When a harvester is unhitched, its rear rests on two drop-down legs. This part guides one leg and locks it up or down.
- Welded to the rear face of a crossbeam that is 120 mm high.
- Leg: 50 x 50 mm square tube, sliding upright, by hand, with paint and mud on it.
- Stowed, the leg's foot plate stops against the part's lower end, level with the beam's underside. Lowered, a cross pin in the leg stops on its upper end, level with the beam's top.
- Lock pin: a 12 mm ball lock pin, 70 mm from its shoulder to its balls and 81 mm to its tip, pushed in from the side at the beam's half height, through one of two 12.1 mm holes in the leg.
- Load: 3 kN down each leg.
- 24 a year.

Square tube guides square tube, and needs no machining but one cross hole. The sleeve is sawn from 60 x 60 x 4 box section in S355. Its inside is 52 mm, which gives the leg 1 mm on each side: close enough to stand straight, and loose enough for paint and mud if the tube is true and smooth inside. Plain box section need not be: its inner weld seam can fill that 1 mm, and at the limits of EN 10219 the two tubes keep only 59.4 − 8.8 − 50.5 = 0.1 mm in all. So the tube is bought with its inner seam removed, and sawn up only if a 51.5 mm square gauge, with its corners rounded like the leg's, passes through it. That leaves the largest leg 51.5 − 50.5 = 1 mm in all, or 0.7 mm once both tubes have 0.08 mm of paint.

It is 120 mm long, since both of its ends are stops and must lie level with the beam's edges. That also gives the weld all 100 mm of flat between the beam's rounded edges.

One 13 mm hole goes through both side walls at half height. The lock pin spans the 60 mm with 10 to spare. It presses on two walls, with 3,000 / (2 × 12 × 4) = 31 MPa, so the plain wall needs no bush.

A 12.1 mm hole, like the leg's, is too tight. A coat of paint 0.08 mm thick narrows it to 11.94 mm, and the 12 mm pin no longer goes in. Even bare, it passes only if the stops, which are sawn ends, bring the leg's hole in line within 0.1 mm. So the sleeve's hole is 13 mm, and the leg's designer is asked to make both of the leg's holes 13 mm too; painted, they may then lie 0.8 mm out of line. The pin's balls spread to about 14 mm, so they still hold behind the wall.

The part in build123d (millimetres):

```python
"""Stand sleeve. z is the height above the soil, with the beam's underside at 620; the leg's axis is x = y = 0, and the beam lies toward -y."""

from functools import cache
from build123d import *

BEAM = (60, 120, 5)
BEAM_Z = 620
DECK_Z = BEAM_Z + BEAM[1]
STAND_SLEEVE = (60, 60, 4)  # bought with its inner seam removed, and gauged
CUT = Mode.SUBTRACT
AXES = {"X": Vector(1, 0, 0), "Y": Vector(0, 1, 0), "Z": Vector(0, 0, 1)}
CENTRE = [(0, 0)]


def level(axis, at):
    """The sketch plane square to an axis. Its points are (y, z) for X, (x, z) for Y and (x, y) for Z."""
    return {"X": Plane.YZ.offset(at), "Y": Plane.XZ.offset(-at), "Z": Plane.XY.offset(at)}[axis]


def discs(d, points=CENTRE):
    with BuildSketch() as sketch:
        with Locations(*points):
            Circle(d / 2)
    return sketch.sketch


def rect(a, b, radius=0, centre=(0, 0)):
    with BuildSketch() as sketch:
        with Locations(centre):
            RectangleRounded(a, b, radius) if radius else Rectangle(a, b)
    return sketch.sketch


def slab(sketch, axis, a, b, mode=Mode.ADD):
    """Extrudes a sketch along an axis, from a to b."""
    return extrude(level(axis, a) * sketch, amount=b - a, dir=AXES[axis], mode=mode)


def bore(axis, d, a, b, points=CENTRE):
    slab(discs(d, points), axis, a, b, CUT)


def box_section(size):
    wide, high, wall = size
    return rect(wide, high, 2 * wall) - rect(wide - 2 * wall, high - 2 * wall, wall)


STAND_PIN = (12, 70)
STAND_PIN_Z = BEAM_Z + BEAM[1] / 2


@cache
def make_stand_sleeve():
    with BuildPart() as sleeve:
        upright(STAND_SLEEVE, BEAM_Z, DECK_Z)
        bore("X", STAND_PIN[0] + 1, -STAND_SLEEVE[0], STAND_SLEEVE[0], [(0, STAND_PIN_Z)])  # room for paint, and for stops that are sawn ends
    return sleeve.part


def upright(size, z0, z1):
    slab(box_section(size), "Z", z0, z1)


result = make_stand_sleeve()
```
